A tailstock's sliding quill, 25 mm across, needs one fixed stop that limits its advance, keeps it from turning and pushes the Morse centre out of it when it is wound right back. The stop enters from below through an M8 thread in the iron barrel, from a flat seat 24 mm under the quill's axis in a recess 14 mm across and about 2 mm deep, and it works in a slot 6.6 mm wide through the quill, where the centre's flat tail, 12.6 mm across and on the axis, comes against it. It may see the full 800 N of the hand feed, must come out for service, and is made 300 times a year.

All three jobs can be done by one round dog standing in the slot, so the piece is a headed screw with a long plain end, turned from 42CrMo4 and blacked.

The head seats in the recess and fixes the depth: the dog's tip comes to the quill's axis, 24 mm above the seat, whatever the thread does. That covers the lower half of the centre's tail. The dog is 6.4 mm across, with 0.2 mm of play in the slot, and 12.5 mm long, so the thread ends at the bore and the quill slides past it.

If the whole 800 N acts at the tip, the dog's root sees 800 × 12.5 / 25.7 = 390 N/mm². Quenched and tempered 42CrMo4 carries that; mild steel would bend.

The head is 13 mm across and 4.5 mm high. Only about 2 mm of it, all chamfer, stands out of the recess, so a broached 4 mm hexagon socket turns it.

The model, in build123d:

```python
"""Stop screw."""

from math import radians, tan
from build123d import *

PITCH = {5: 0.8, 6: 1, 8: 1.25, 10: 1.5, 12: 1.75}  # ISO metric coarse
EDGE = 0.5
STOP_THREAD, STOP_L, DOG, DOG_L = 8, 24, 6.4, 12.5
STOP_HEAD = 13
STOP_HEAD_H = 4.5
STOP_KEY = 4
STOP_KEY_L = 2.5


def turned(profile):
    """A solid of revolution from (radius, z), listed along z."""
    with BuildPart() as part:
        with BuildSketch(Plane.XZ):
            Polygon((0, profile[0][1]), *profile, (0, profile[-1][1]), align=None)
        revolve(axis=Axis.Z)
    return part.part


def drilled(at, way, d, depth, tap_depth=0):
    """The room of a drilled hole with its point; with tap_depth, d is the thread."""
    r = (d - PITCH[d] if tap_depth else d) / 2
    mouth = [(d / 2, 0), (d / 2, tap_depth), (r, tap_depth)] if tap_depth else [(r, 0)]
    return Plane(at, z_dir=way) * turned([*mouth, (r, depth), (0.05, depth + (r - 0.05) * tan(radians(20)))])


def threaded_end(d, shoulder, tip):
    """Profile of a thread: relief, crest, chamfer."""
    root, relief = d / 2 - 0.7 * PITCH[d], shoulder + 2 * PITCH[d]
    return [(root, shoulder), (root, relief), (d / 2, relief), (d / 2, tip - 0.7 * PITCH[d]), (root, tip)]


STOP_PROFILE = [(STOP_HEAD / 2 - 2.5, -STOP_HEAD_H), (STOP_HEAD / 2, 2.5 - STOP_HEAD_H), (STOP_HEAD / 2, 0), *threaded_end(STOP_THREAD, 0, STOP_L - DOG_L)[:-1],
                (DOG / 2, STOP_L - DOG_L), (DOG / 2, STOP_L - EDGE), (DOG / 2 - EDGE, STOP_L)]

# Seats on its head; the long dog keys the quill, stops it both ways and ejects the centre
with BuildPart() as screw:
    add(turned(STOP_PROFILE))
    add(drilled((0, 0, -STOP_HEAD_H), (0, 0, 1), STOP_KEY + 0.1, STOP_KEY_L + EDGE), mode=Mode.SUBTRACT)
    with BuildSketch(Plane.XY.offset(-STOP_HEAD_H)):
        RegularPolygon(STOP_KEY / 2, 6, major_radius=False)
    extrude(amount=STOP_KEY_L, mode=Mode.SUBTRACT)

result = screw.part
```
